A wafer dryer needs a cover for the lowest part of its front, where carts and shoes knock it. Heights are from the floor.

- It spans the cabinet's full width of 438 and starts 65 up.
- Behind it stand two vertical tubes, 25 wide, centred 196.5 to each side. Their faces lie 15 behind the cabinet's front line. Each has M5 threaded inserts at 110 and 391.
- The panel above leans back 10°; its lower rear corner hangs down to 437.9.
- It must be free to grow on its fixings over a swing of 20 °C.
- Screw heads must not stand out of the face.
- Splashes of deionised water and dilute peroxide; wiped daily.
- 150 a year, without a mould.

Water and peroxide rule out painted steel, and 150 a year doesn't pay for a mould. Polypropylene sheet, 15 thick, fills the space to the front line by itself and needs only a router.

The panel is 438 × 371. Its top edge ends at 436, 1.9 under the leaning panel's rear corner. Warmth takes up most of that gap. Over 20 K the top edge, 185.5 above the middle of the panel's screws, rises 0.56. The leaning panel is of the same sheet, and its lower edge, 253.5 from the middle of its own screws, comes down 0.75. That makes 1.3 and leaves 0.6. With the top edge at 437.5 the gap would be only 0.4: the two would meet and press on each other, and the holes have too little play to let this panel slide clear. The front edges are rounded to 3, so that knocks don't chip them and cloths don't catch.

Polypropylene grows about 0.15 mm per metre and kelvin. The screws stand 393 apart across and 281 up, so 483 from corner to corner. Over that, 20 K makes 1.45 mm, or 0.72 a side. Holes of 6.5 round M5 screws allow 0.75. That would leave 0.03 for inserts that sit a little off their places, which is too little: even an ordinary 5.5 hole for M5 leaves 0.25. So the holes are 7, which allows 1 and leaves 0.28. The heads, 8.5 wide, still hold it. Counterbores 12 wide and 7 deep sink the 5 mm heads by 2 and leave 8 of sheet under them. The screws are tightened only lightly, or the panel could not slide.

The model, in build123d:

```python
"""Base panel, lying on its back: y is the height above its lower edge, which is 65 from the floor, and z = 0 is its front face."""

from build123d import *

WIDTH = 438
SKIRT_Z, KNEE_Z = 65, 440
FRONT_T = 15
SKIN_T = 10
EDGE_R = 3
KNEE_GAP = 4  # keeps the top edge clear of the leaning panel when both are warm
SINK_D = 12
FRONT_SINK = 7
FRONT_HOLE = 7  # lets the panel grow on its M5 screws
BASE_SCREW_Z = (110, 391)
TUBE = 25
POST_X = WIDTH / 2 - SKIN_T - TUBE / 2
Z = Vector(0, 0, 1)
ON_BASE = (Align.CENTER, Align.CENTER, Align.MIN)
CUT = Mode.SUBTRACT


def boss(points, along, diameter, length, mode=Mode.ADD):
    with Locations(*[Plane(Vector(p), z_dir=along) for p in points]):
        Cylinder(diameter / 2, length, align=ON_BASE, mode=mode)


def drill(points, along, diameter, depth):
    boss(points, along, diameter, depth, CUT)


def block(x, y, z, mode=Mode.ADD):
    """A box between two values of each axis."""
    with Locations((sum(x) / 2, sum(y) / 2, sum(z) / 2)):
        Box(abs(x[1] - x[0]), abs(y[1] - y[0]), abs(z[1] - z[0]), mode=mode)


def top_face(part):
    return part.faces().filter_by(Plane.XY).sort_by(Axis.Z)[-1]


low = 0
high = KNEE_Z - KNEE_GAP - SKIRT_Z
screws = [z - SKIRT_Z for z in BASE_SCREW_Z]

with BuildPart() as p:
    block((-WIDTH / 2, WIDTH / 2), (low, high), (-FRONT_T, 0))
    fillet(top_face(p).edges(), EDGE_R)
    for hole in ((FRONT_HOLE, FRONT_T), (SINK_D, FRONT_SINK)):
        drill([(s * POST_X, y) for s in (-1, 1) for y in screws], -Z, *hole)

result = p.part
```
